In the side of an electric carrier is a recess, 335 mm high and 170 mm deep. One of its end faces has an opening that needs a removable panel with a rotary switch.

Datum: the opening's centre; x across the recess's depth, y up.
- Opening 80 × 290 mm.
- The recess is 800 mm long, with its floor at y -162.5 and its back at x -82.
- Fixing: M5 threads at x ±54, y ±135.
- The switch is either a 600 A battery isolator or a key switch, both with a 22 mm stem and Ø56 collar.
- The isolator's body behind the panel is 40 × 110 mm, and must go through the opening with the panel.
- The isolator carries 480 A for long periods, so air must reach it.
- Turned by hand; removed from outside.
- 24 a year, indoors, with dust.

One panel serves both switches, as they share a stem. It is 130 × 320 mm, which covers the opening by 25 mm at the sides and 15 mm at top and bottom, and fits the recess's height.

I use 3 mm S235, laser cut, folded once and powder coated. The Ø22.5 switch hole sits at x 18, y -24.5. There the isolator's body ends 2 mm inside the opening's edge, so switch and panel come out together.

Five Ø24 vents stand in line with the switch at a 49 mm pitch. The nearest leaves 9 mm to the switch's collar. The isolator's body covers most of the two vents next to it, so three stay open for its air; its temperature is to be tested. A 250 mm lip is folded forward at the lower edge. The panel's side edges, its top edge, the lip's front edge and the vent rims are chamfered 0.3 mm on each face, because fingers touch them. Chamfers on the side edges and vent rims alone would leave the top edge and the lip's front edge sharp, each 130 mm long, where a hand turns the switch or lifts the panel out.

CAD program (CadQuery, mm):

```python
"""Switch panel."""

import cadquery as cq

EDGE_BREAK = 0.3
CLEAR = {3: 3.4, 4: 4.5, 5: 5.5, 6: 6.6, 8: 9, 10: 11, 12: 13.5, 16: 17.5, 20: 22}  # ISO 273
SHEET = 3
BEND_R = 3
SWITCH_PANEL = (130, 320)
SWITCH_SCREWS = (54, 135)
SWITCH_LIP = 250
VENT_X = 18
VENT_D = 24
VENT_PITCH = 49
BUTTON_HOLE = 22.5  # IEC 60947-5-1


def four(x, y, at=(0, 0)):
    return [(at[0] + i * x, at[1] + j * y) for i in (1, -1) for j in (1, -1)]


def sink(body, points, d, top, depth):
    """Holes down from the height top."""
    plane = cq.Workplane("XY", origin=(0, 0, top))
    return body.copyWorkplane(plane).pushPoints(points).hole(d, depth)


VENTS = [(VENT_X, (k - 2.5) * VENT_PITCH) for k in range(6)]
ISOLATOR_AT = VENTS.pop(2)

length, height = SWITCH_PANEL
front = -height / 2
bend = BEND_R + SHEET
panel = (
    cq.Workplane("YZ")
    .moveTo(height / 2, 0)
    .lineTo(front + bend, 0)
    .tangentArcPoint((front, bend), relative=False)
    .lineTo(front, SWITCH_LIP)
    .lineTo(front + SHEET, SWITCH_LIP)
    .lineTo(front + SHEET, bend)
    .tangentArcPoint((front + bend, SHEET), relative=False)
    .lineTo(height / 2, SHEET)
    .close()
    .extrude(length / 2, both=True)
)
panel = sink(panel, four(*SWITCH_SCREWS), CLEAR[5], SHEET, SHEET)
panel = sink(panel, [ISOLATOR_AT], BUTTON_HOLE, SHEET, SHEET)
panel = sink(panel, VENTS, VENT_D, SHEET, SHEET)

# the side edges, the panel's top edge and the lip's front edge
panel = panel.edges("<X or >X or (|X and (>Y or >Z))").chamfer(EDGE_BREAK)
panel = panel.edges(cq.selectors.RadiusNthSelector(-1)).chamfer(EDGE_BREAK)

result = panel
```
